This case holds the motor of a robot joint between its gear and its brake. Datum: the face that meets the bearing plate, with depths counted backward.

- It centres in a bearing plate's 110 mm recess, 2 mm deep.
- It is clamped against a housing ledge at 6 mm by twelve M5 screws on a 126 mm circle; two more M5 screws hold it to the gear on the bench. The housing is 138 mm wide before the ledge and 111 mm behind it. 459 Nm passes through this clamping.
- Steel stator, 103.9 mm, its 38 mm core starting at 2.5 mm; the rotor runs with a 0.5 mm air gap. It warms by 60 K.
- Rear bearing 42 × 7 mm at 45 mm, with a 1 mm spring behind it.
- Brake face at 55 mm: three M3 screws on a 57 mm circle, six on a 76 mm circle for boards and heat posts. Three motor wires leave at 48 mm radius.
- 400 a year.

The 0.5 mm air gap sets the method. Spigot, stator bore and bearing seat are turned from 6061-T6 bar in one holding, so they share one axis.

The case is a cup. Its wall is 3 mm thick, between the 104 mm stator bore and the 110 mm outside that passes the housing. Its floor is 10 mm thick, which leaves room for the bearing, its spring and a lip, and for M3 threads 6 mm deep.

Warmed by 60 K, the aluminium bore opens about 0.07 mm more than the steel. A shrink fit would have to start tighter than that to hold the stator, and would then swell the spigot, which has only 0.02 mm of play. So the stator is bonded instead, with 0.1 mm on the diameter for epoxy, against a 1 mm step.

The 6 mm flange is clamped between bearing plate and ledge. Each of the twelve screws has 607 N to hold by friction. Aluminium also leads heat from the stator and the posts into the housing.

CAD program (OpenSCAD, mm):

```openscad
// Motor case 32. z runs backward, toward the brake; the datum face lies at z = 49.

$fn = 96;
TURNED_FN = 360;  // facets of the large turned faces
eps = 0.01;

LOCATE = 0.02;  // play of the pilots that centre motor, gear and encoder rings, off the spigot
SLIP = 0.1;  // play of a turned piece in a housing's bore
LEAD = 0.5;  // lead-in chamfer
BEARING_W = 7;
SPRING_H = 1;
PILOT_H = 1.5;
BRIDGES_AT = [82, 38, 153];
PILLAR_AT = 60;
MOTOR_LEADS_AT = 120;

// What lies round the hollow axis
bearing_d = 42;
brake_r = 28.5;
brake_screw = 3;
pillar_r = 38;

// Heights count from the housing's output rim toward the cap.
screw = 5;
screws = 12;
gear_d = 138;
gear_h = 43;
gear_r = 63;
plate_t = 6;
case_d = 110;
stator_d = 104;
stator_h = 46;

ledge_z = gear_h + 2 * plate_t;
web_z = gear_h + plate_t - PILOT_H - 0.5;
stator_z = web_z + 0.5;
rear_bearing_z = stator_z + stator_h + 0.5;
brake_z = rear_bearing_z + BEARING_W + SPRING_H + 2;
lead_r = stator_d / 2 - 4;

END_TURNS = 4;
PITCH = 0.5;  // M3
CLEAR = 5.5;  // M5

face = gear_h + plate_t;
seat = stator_z + stator_h - END_TURNS;
lip = rear_bearing_z + BEARING_W + SPRING_H;


function polar(r, angle, z = 0) = [r * cos(angle), r * sin(angle), z];

function bolt_circle(r, count, z, first) =
    [for (k = [0 : count - 1]) polar(r, first + k * 360 / count, z)];

function toward(p, q, distance) = p + (q - p) / norm(q - p) * distance;

// The profile of a turned piece, from corners [diameter, z] or [diameter, z, chamfer].
module half_section(points) {
    n = len(points);
    corners = [for (p = points) [p[0] / 2, p[1]]];
    polygon([
        for (i = [0 : n - 1])
            each len(points[i]) > 2
                ? [toward(corners[i], corners[(i + n - 1) % n], points[i][2]),
                   toward(corners[i], corners[(i + 1) % n], points[i][2])]
                : [corners[i]]
    ]);
}

module drilled(places, d, depth) {
    for (at = places)
        translate(at - [0, 0, depth])
            cylinder(d = d, h = depth + eps);
}

// Blind threads, with the tap drill three pitches deeper.
module tapped(places, d, depth) {
    drilled(places, d, depth);
    drilled(places, d - PITCH, depth + 3 * PITCH);
}

// Places of the heat posts' threads
function heat_posts(z) = [for (angle = BRIDGES_AT) polar(pillar_r, angle, z)];

module motor_case() {
    difference() {
        rotate_extrude($fn = TURNED_FN)
            half_section([
                [stator_d, face - PILOT_H, LEAD],
                [case_d - LOCATE, face - PILOT_H, 0.3],
                [case_d - LOCATE, face],
                [gear_d - SLIP, face, LEAD],
                [gear_d - SLIP, ledge_z, LEAD],
                [case_d, ledge_z],
                [case_d, brake_z, LEAD],
                [bearing_d - 3, brake_z],
                [bearing_d - 3, lip],
                [bearing_d, lip],
                [bearing_d, rear_bearing_z, LEAD],
                [stator_d - 2, rear_bearing_z],
                [stator_d - 2, seat],
                [stator_d, seat]
            ]);
        drilled(bolt_circle(gear_r, screws, ledge_z, 180 / screws), CLEAR, plate_t + eps);
        drilled(bolt_circle(gear_r, 2, ledge_z, 90), screw, plate_t + eps);
        tapped(concat(bolt_circle(pillar_r, 3, brake_z, PILLAR_AT), heat_posts(brake_z)), 3, 6);
        tapped(bolt_circle(brake_r, 3, brake_z, 30), brake_screw, 6);
        drilled([polar(lead_r, MOTOR_LEADS_AT, brake_z)], 5.5, brake_z - rear_bearing_z + eps);
    }
}

motor_case();
```
